Please reinforce the glued upright joints in a boat's leaning plastic wall, from outside. Each boat has twelve, so sixty a year.

Take the middle of the four screws round a joint as datum, with y up the wall and the joint along x = 0. The screw heads are 5.5 mm across and stand in the surface at x = ±6.5, y = ±16.5; nothing may lie on them. The wall is flat from a flange at y = 63 down to y = -25, where it bends into the bottom. On some joints a hollow begins 14 mm to one side.

When the boat is carried by its ends, a joint is pulled open with up to 150 N. Afloat, the lower part is under fresh water. The wall already has a skin of glass cloth in epoxy.

One more ply of glass cloth, wetted out with epoxy, bonds to the skin that is already there and follows small steps at the joint. It is laser-cut dry, so all sixty have their holes in the same place.

The strip is 24 mm wide, which keeps it 2 mm clear of the hollow. It is 84 mm long and sits 19 mm above the middle of the screws. That covers the joint from 2 mm below the flange to y = -23, just short of the bend, so the cloth lies flat.

Four 5.6 mm holes clear the heads by 0.05 mm all round, and resin fills that gap. At a row of holes the ply keeps (84 - 2 x 5.6) x 0.3 = 21.8 mm² across the pull. 150 N then gives 7 MPa, which is little for glass cloth.

The model, in FreeCAD:

```python
"""Seam tape. One more ply over a wall's seam, from the flange to the bilge; the middle of its four screws is its zero."""

import FreeCAD as App
import Part
from FreeCAD import Vector

BOTH = (-1, 1)
TAPPING_HEAD = 5.5
SKIN_PLAY = 0.1  # resin round the heads that stand in the skin
STRAP_W = 24
STRAP_DOWN, STRAP_PITCH = 63, (13, 33)  # measured down the wall from the flange
SEAM_TAPE, SEAM_TAPE_DOWN = (STRAP_W, 84, 0.3), 44


def grid(x_pitch, y_pitch):
    return [(sx * x_pitch / 2, sy * y_pitch / 2) for sx in BOTH for sy in BOTH]


width, length, thickness = SEAM_TAPE
tape = Part.makeBox(
    width, length, thickness,
    Vector(-width / 2, STRAP_DOWN - SEAM_TAPE_DOWN - length / 2, 0),
)
holes = [
    Part.makeCylinder((TAPPING_HEAD + SKIN_PLAY) / 2, thickness + 2, Vector(x, y, -1))
    for x, y in grid(*STRAP_PITCH)
]
tape = tape.cut(holes)

result = tape
Part.show(result)
```
